This adapter joins an exchangeable vacuum nozzle to the end of a hollow rod, airtight at -80 kPa. From the rod's end face: the rod is 10 mm across with an 8 mm seat, 6 mm deep. The nozzle's rear face lies level with the rod's end. It has a recess 13.2 mm across and 1.2 mm deep, then an 8 mm bore to 6.3 mm and a 6.5 mm bore to 10.8 mm, whose first 1.2 mm tapers from 7.4 to 6.5 mm to lead the O-ring in; an M2 set screw comes in radially at 3.8 mm. The adapter must carry a 5 × 1 mm O-ring, leave an air passage of at least 2 mm and take a 14 N push. It stays on the rod for life while nozzles come and go; 500 a year.

Nozzles are swapped over it repeatedly, so it is turned from 303 stainless, which resists wear and needs no coating in the fits.

A 7.97 mm plug, 5 mm long, is bonded into the rod; the compound also seals. A flange 13 mm across and 1.2 mm thick passes the push from nozzle to rod face. Ahead of it the stem is 7.97 mm, then steps down to 6.47 mm.

The set screw drops into a groove 7 mm across and 2.2 mm wide, which holds the nozzle lengthwise and keeps screw marks off the fit.

The O-ring's groove is 5 mm across, on the thinner step. In the 6.5 mm bore the 1 mm cord has 0.75 mm, a 25% squeeze. Because of the step, the ring passes the screw's hole without touching it. A 3 mm bore leaves a 1 mm wall under the ring.

CAD program (build123d, mm):

```python
"""Collar. Carries the nozzle; retaining compound holds and seals it in the rod. Origin: the face that meets the rod; z toward the nozzle."""

from build123d import *

LEAD_IN = 0.3  # chamfer on bores and spigots
PILOT_PLAY = 0.03  # off a spigot
ROD_SEAT_D = 8
COLLAR_D, COLLAR_T = 13, 1.2
COLLAR_PLUG_L, COLLAR_BORE = 5, 3
STEM_D, STEM_L, STEM_GROOVE_D, STEM_GROOVE_W = 8, 4.8, 7, 2.2
SEAL_D, SEAL_L = 6.5, 4.3  # stepped down, so that the O-ring passes the set screw's hole untouched
ORING_BORE = 5
ORING_GROOVE_W = 1.4
ORING_AT = 8.6
NOZZLE_SCREW_AT = 3.8
UP, DOWN = (Align.CENTER, Align.CENTER, Align.MIN), (Align.CENTER, Align.CENTER, Align.MAX)


def rims(part, diameter, z):
    """The circular edges of that diameter at that height."""
    circles = part.edges().filter_by(GeomType.CIRCLE)
    return [e for e in circles if abs(2 * e.radius - diameter) < 1e-4 and abs(e.arc_center.Z - z) < 1e-4]


plug, stem, nose = (d - PILOT_PLAY for d in (ROD_SEAT_D, STEM_D, SEAL_D))
with BuildPart() as collar:
    Cylinder(COLLAR_D / 2, COLLAR_T, align=UP)
    Cylinder(plug / 2, COLLAR_PLUG_L, align=DOWN)
    Cylinder(stem / 2, COLLAR_T + STEM_L, align=UP)
    Cylinder(nose / 2, COLLAR_T + STEM_L + SEAL_L, align=UP)
    chamfer(rims(collar, plug, -COLLAR_PLUG_L) + rims(collar, stem, COLLAR_T + STEM_L) + rims(collar, nose, COLLAR_T + STEM_L + SEAL_L), LEAD_IN)
    for at, d, w in ((NOZZLE_SCREW_AT, STEM_GROOVE_D, STEM_GROOVE_W), (ORING_AT, ORING_BORE, ORING_GROOVE_W)):
        with BuildSketch(Plane.XY.offset(at)):
            Circle(STEM_D)
            Circle(d / 2, mode=Mode.SUBTRACT)
        extrude(amount=w / 2, both=True, mode=Mode.SUBTRACT)
    Hole(COLLAR_BORE / 2)

result = collar.part
```
